Dust and crumbs must travel from the floor to a robot's dust box through one duct, with about 2 L/s of air. With the datum at the robot's centre on the floor (rear +y), the duct passes down through a 57.9 × 10.9 mm opening in the chassis floor at (0, −30), z = 6 to 7.6 mm. Two posts for 2.3 mm tapping screws with 4.4 mm heads stand at (±37, −30), tops at z = 15.

The dust box's inlet, 52 × 8 mm, is centred at (0, −7.9, 35.5) in a face that overhangs by 15°, its top toward the robot's front, as the box comes down from above. A 59 × 14.4 mm foam gasket, squeezed to 2.2 mm, sits between them and pushes with 5 N. The duct also supports a 3 mm indicator lamp at (0, −26), its 3.8 mm flange at z = 52, with a lead below. The robot is built 200,000 times a year.

Crumbs need fast air, so I keep the riser narrow: 55 × 8 mm gives 2 L/s / 440 mm² = 4.5 m/s. Its mouth is 3 mm above the floor, close enough to draw along the surface.

The duct is one ABS moulding. The riser's passage narrows upward by its draft and is cored from below; a side core forms the outlet and the leaning face round it. The wall is 1.2 mm at the mouth and thickens upward. The outlet's face is parallel to the box's, so the gasket is squeezed evenly.

Two hollow legs reach down to the posts, with the screw heads seated at their feet. They stand 74 mm apart, either side of the duct, and hold it against the gasket's push.

A slender stand on the roof carries the lamp in a shallow seat, with a slot down its side for the lead.

The part in CadQuery (millimetres):

```python
"""Nozzle."""

from math import cos, radians, sin, tan
import cadquery as cq

WALL = 1.6
THIN = 1.2
DRAFT, FINE_DRAFT = 1, 0.6
LEAD_IN = 0.3
BOSS = 5
CLEAR = 2.6
DECK = 57
LED_AT = (0, -26)
LED_D = 3
LED_SEAT = 52
LED_FLANGE = 3.8
LED_STAND = 6
SLOT, SLOT_Y, SLOT_Z = (55, 8), -30, 3
INLET = (52, 8)
INLET_Z = 35.5
INLET_LEAN = 15
LEAN_TOP = 43.5
NOZZLE_PARTING, NOZZLE_SCREWS, NOZZLE_FOOT, NOZZLE_BACK = 30, [(37, SLOT_Y), (-37, SLOT_Y)], 15, -13.2
FAN_TOP = 25.7
FAN_GAP = 0.6
SCROLL_TOP = FAN_TOP + FAN_GAP
BOX_FRONT = -10
SHELF = 30
FOAM_FITTED = SHELF - SCROLL_TOP - 1.5
INLET_GASKET = (INLET[0] + 7, INLET[1] + 6.4)
NOZZLE_FACE = BOX_FRONT + (LEAN_TOP - INLET_Z) * tan(radians(INLET_LEAN)) - FOAM_FITTED / cos(radians(INLET_LEAN))


def level(z, x=0, y=0):
    return cq.Workplane("XY", origin=(x, y, z))


def lean(height, angle=FINE_DRAFT):
    return height * tan(radians(angle))


def rounded(width, depth, radius):
    return cq.Sketch().rect(width, depth).vertices().fillet(radius)


def turned(at, *corners):
    """Revolves the (r, z) corners about the vertical axis through the given point."""
    return cq.Workplane("XZ", origin=(*at, 0)).polyline(corners).close().revolve(360, (0, 0, 0), (0, 1, 0))


def peg(at, d, root, tip):
    """A drafted round boss or core that is d across at its tip."""
    return turned(at, (0, root), (d / 2 + lean(abs(tip - root)), root), (d / 2, tip), (0, tip))


def bore(at, d, mouth, end):
    """A straight hole with a lead-in at its mouth."""
    way = 1 if end > mouth else -1
    r = d / 2
    return turned(at, (0, mouth), (r + LEAD_IN, mouth), (r, mouth + way * LEAD_IN), (r, end), (0, end))


def nozzle_passage(reach):
    """The nozzle's outlet, from the riser out through the gasket face."""
    start, end = SLOT_Y + 2.5, NOZZLE_FACE + reach
    return (
        cq.Workplane("XZ", origin=(0, start, INLET_Z))
        .rect(INLET[0] - 0.4, INLET[1] - 0.4)
        .workplane(offset=start - end)
        .rect(INLET[0] + 2 * lean(reach), INLET[1] + 2 * lean(reach))
        .loft(ruled=True)
    )


def inlet_place():
    """The nozzle's face, which leans back so that the dust box comes down on the gasket; z points at the box."""
    angle = radians(INLET_LEAN)
    return cq.Plane(origin=(0, NOZZLE_FACE, INLET_Z), xDir=(1, 0, 0), normal=(0, cos(angle), sin(angle)))


roof = INLET_Z + INLET[1] / 2
width, depth = (size + 2 * THIN + 2 * lean(NOZZLE_PARTING - SLOT_Z) for size in SLOT)

# Riser
nozzle = (
    level(NOZZLE_PARTING, y=SLOT_Y)
    .placeSketch(rounded(width, depth, 3.5))
    .extrude(SLOT_Z - NOZZLE_PARTING, taper=FINE_DRAFT)
)

# Elbow, and the face for the gasket
elbow_height = roof + 1.5 - NOZZLE_PARTING
elbow_depth = NOZZLE_BACK - SLOT_Y + 0.5
nozzle = nozzle.union(
    level(NOZZLE_PARTING, y=SLOT_Y)
    .placeSketch(rounded(width, depth, 3.5))
    .extrude(elbow_height, taper=DRAFT)
).union(
    level(NOZZLE_PARTING, y=SLOT_Y + elbow_depth / 2)
    .rect(INLET[0] + 2 * WALL, elbow_depth)
    .extrude(elbow_height, taper=DRAFT)
)
half = INLET_GASKET[1] / 2
face = (
    level(INLET_Z - half, y=NOZZLE_BACK + 4)
    .rect(INLET_GASKET[0], 8)
    .extrude(2 * half, taper=FINE_DRAFT)
    .cut(cq.Workplane(inlet_place()).rect(100, 100).extrude(50))
)
nozzle = nozzle.union(face)

# Stand for the indicator, with a slot for its lead
lead_height = DECK - roof
nozzle = (
    nozzle.union(peg(LED_AT, LED_STAND, roof + 1.5, LED_SEAT + 0.8))
    .cut(peg(LED_AT, LED_D, LED_SEAT, roof + 1.5))
    .cut(bore(LED_AT, LED_FLANGE + 0.1, LED_SEAT + 0.8, LED_SEAT))
    .cut(
        level(roof + 1.5 + lead_height, LED_AT[0], LED_AT[1] - LED_STAND / 2)
        .rect(LED_D - 0.2 + 2 * lean(lead_height), LED_STAND + 2 * lean(lead_height))
        .extrude(-lead_height, taper=FINE_DRAFT)
    )
)

# Two hollow legs for the screws
nozzle = nozzle.union(
    level(NOZZLE_PARTING, y=SLOT_Y).slot2D(2 * NOZZLE_SCREWS[0][0] + 8.4, 8.4).extrude(1.5)
)
for screw in NOZZLE_SCREWS:
    nozzle = (
        nozzle.union(peg(screw, 7.4, NOZZLE_PARTING, NOZZLE_FOOT))
        .cut(peg(screw, BOSS, NOZZLE_PARTING + 1.5, NOZZLE_FOOT + WALL))
        .cut(peg(screw, CLEAR, NOZZLE_FOOT + WALL, NOZZLE_FOOT))
    )

nozzle = nozzle.cut(
    level(SLOT_Z, y=SLOT_Y).placeSketch(rounded(*SLOT, 2)).extrude(roof - SLOT_Z, taper=FINE_DRAFT)
).cut(nozzle_passage(3))

result = nozzle
```
